- Top of a classroom rover, on which pupils place circuit boards. The wiring below should stay visible.
- Datum: deck centre, x across, y to the rear.
- It rests on six M3 standoffs at x ±63, y 0 and ±96, above a plate of 144 x 212 mm.
- A 1 mm sheet will be cemented underneath, open wherever screws, leads or a screwdriver must pass.
- Boards up to 69 mm long, and an 86 mm strip laid across, are gripped by pairs of pads. Each pad has one M3 screw and a nut (5.5 across flats, 2.4 high), and must slide to suit the board.
- A screwdriver must reach screws with 5.6 mm heads on the plate below, at x ±60, y ±42 and ±66.
- Leads rise near the front and rear ends.
- Load: 80 N from a palm about 80 mm wide.
- 500 a year.

Sliding pads call for slots, and their nuts must neither turn nor drop out. I use 5 mm clear acrylic, laser-cut, with nut tracks milled into the underside. The tracks are 5.8 wide and 2.6 deep, which leaves 2.4 mm above the nut; the cemented sheet closes them. Both sheets are annealed after cutting and milling, or the solvent cement would craze their edges.

Six slots, 3.3 mm wide, run lengthwise at 16 mm pitch. Cross slots at y ±84 also let leads through. Four branches, out to x ±56 for the long strip, bend by 60°, so a nut takes the corner without turning. Each straight slot ends in a hexagon where nuts drop in.

Round bays of radius 20 at x ±70, y ±54 open the way to the screws below.

A palm on the five 144 mm strips between slots puts 16 N on each: 576 N mm over 72 mm³ with the cemented sheet, or 8 MPa. The 10.2 mm bands at their ends see 580 N mm over 53 mm³, or 11 MPa. A palm set down on one band, 80 N over 80 mm, gives it up to 40 x 41.65 - 32 x 16 = 1154 N mm, or 22 MPa. Acrylic breaks at about 70 MPa under a brief load, so the band holds.

CAD program (CadQuery, mm):

```python
"""Upper deck."""

from math import cos, hypot, pi, radians, tan
import cadquery as cq

M3_HOLE = 3.4
THICK = 6
HIP_Y = 54
PLATE_W, PLATE_L, PLATE_CORNER = 144, 212, 10
STANDOFF_X = 63
STANDOFF_Y = 96
BAY_X, BAY_R = 70, 20
SLOT_W, SLOT_PITCH, SLOT_Y = 3.3, 16, 70.5
CROSS_SLOT_X, CROSS_SLOT_Y = 48, 84
BRANCH_START, BRANCH_KNEE, BRANCH_ANGLE = 8, 31, 60  # at 60 degrees a nut takes the bend without turning
BRANCH_END = BRANCH_KNEE + SLOT_PITCH / tan(radians(BRANCH_ANGLE))
TRACK_W, TRACK_DEPTH, TRACK_R, NUT_ENTRY_AF = 5.8, 2.6, 1.6, 5.8  # an M3 nut slides under each slot
KNEE_R, FLOOR_T = 3.3, 1  # room for the nut's corners in a bend; the sheet that closes the tracks
SLOTTED_T = THICK - FLOOR_T
SIDES = (1, -1)
CORNERS = {"front left": (1, -1), "front right": (-1, -1), "rear left": (1, 1), "rear right": (-1, 1)}
STANDOFFS = [(s * STANDOFF_X, y) for y in (-STANDOFF_Y, 0, STANDOFF_Y) for s in SIDES]
LONG_SLOT_XS = [(k - 2.5) * SLOT_PITCH for k in range(6)]
BRANCH_X = LONG_SLOT_XS[-1] + SLOT_PITCH
DECK_SLOTS = [((x, -SLOT_Y), (x, SLOT_Y)) for x in LONG_SLOT_XS] + [((-s * CROSS_SLOT_X, s * CROSS_SLOT_Y), (s * CROSS_SLOT_X, s * CROSS_SLOT_Y)) for s in SIDES]
DECK_BRANCHES = [((sx * BRANCH_X, sy * BRANCH_START), (sx * BRANCH_X, sy * BRANCH_KNEE), (sx * LONG_SLOT_XS[-1], sy * BRANCH_END)) for sx, sy in CORNERS.values()]


def between(a, b):
    """The place midway between two points, its x axis from the first to the second."""
    return cq.Workplane(
        cq.Plane(
            origin=((a[0] + b[0]) / 2, (a[1] + b[1]) / 2, 0),
            xDir=(b[0] - a[0], b[1] - a[1], 0),
            normal=(0, 0, 1),
        )
    )


def span(a, b):
    return hypot(b[0] - a[0], b[1] - a[1])


def screw_slots(body, slots, branches=()):
    """Through slots for the pads' screws."""
    for a, b in slots:
        body = body.cut(between(a, b).slot2D(span(a, b) + SLOT_W, SLOT_W).extrude(SLOTTED_T))
    for start, knee, end in branches:
        body = body.cut(between(start, knee).slot2D(span(start, knee) + SLOT_W, SLOT_W).extrude(SLOTTED_T))
        body = body.cut(between(knee, end).rect(span(knee, end), SLOT_W).extrude(SLOTTED_T))
    return body


def nut_entries(body, slots):
    """Each straight slot ends in a hexagon, through which a nut drops onto the track's floor."""
    for a, b in slots:
        entry = (
            between(a, b)
            .center(span(a, b) / 2, 0)
            .polygon(6, NUT_ENTRY_AF / cos(pi / 6))
            .extrude(SLOTTED_T)
        )
        body = body.cut(entry)
    return body


def nut_tracks(body, slots, branches=()):
    """The wider tracks under the slots, which keep the nuts from turning."""
    for a, b in slots:
        track = (
            between(a, b)
            .rect(span(a, b) + TRACK_W + 2, TRACK_W)
            .extrude(TRACK_DEPTH)
            .edges("|Z")
            .fillet(TRACK_R)
        )
        body = body.cut(track)
    for start, knee, end in branches:
        # the far end's rounded corners lie within the knee's circle
        track = (
            between(start, knee)
            .center((TRACK_R - TRACK_W / 2) / 2, 0)
            .rect(span(start, knee) + TRACK_W / 2 + TRACK_R, TRACK_W)
            .extrude(TRACK_DEPTH)
            .edges("|Z")
            .fillet(TRACK_R)
        )
        body = body.cut(track)
        body = body.cut(cq.Workplane("XY").moveTo(*knee).circle(KNEE_R).extrude(TRACK_DEPTH))
        body = body.cut(between(knee, end).rect(span(knee, end), TRACK_W).extrude(TRACK_DEPTH))
    return body


deck = (
    cq.Workplane("XY")
    .box(PLATE_W, PLATE_L, SLOTTED_T, centered=(True, True, False))
    .edges("|Z")
    .chamfer(PLATE_CORNER)
    .faces(">Z")
    .workplane(origin=(0, 0, 0))
    .pushPoints(STANDOFFS)
    .hole(M3_HOLE)
)
bays = cq.Workplane("XY").rarray(2 * BAY_X, 2 * HIP_Y, 2, 2).circle(BAY_R).extrude(SLOTTED_T)
deck = deck.cut(bays)
deck = screw_slots(deck, DECK_SLOTS, DECK_BRANCHES)
deck = nut_entries(deck, DECK_SLOTS)
deck = nut_tracks(deck, DECK_SLOTS, DECK_BRANCHES)

result = deck
```
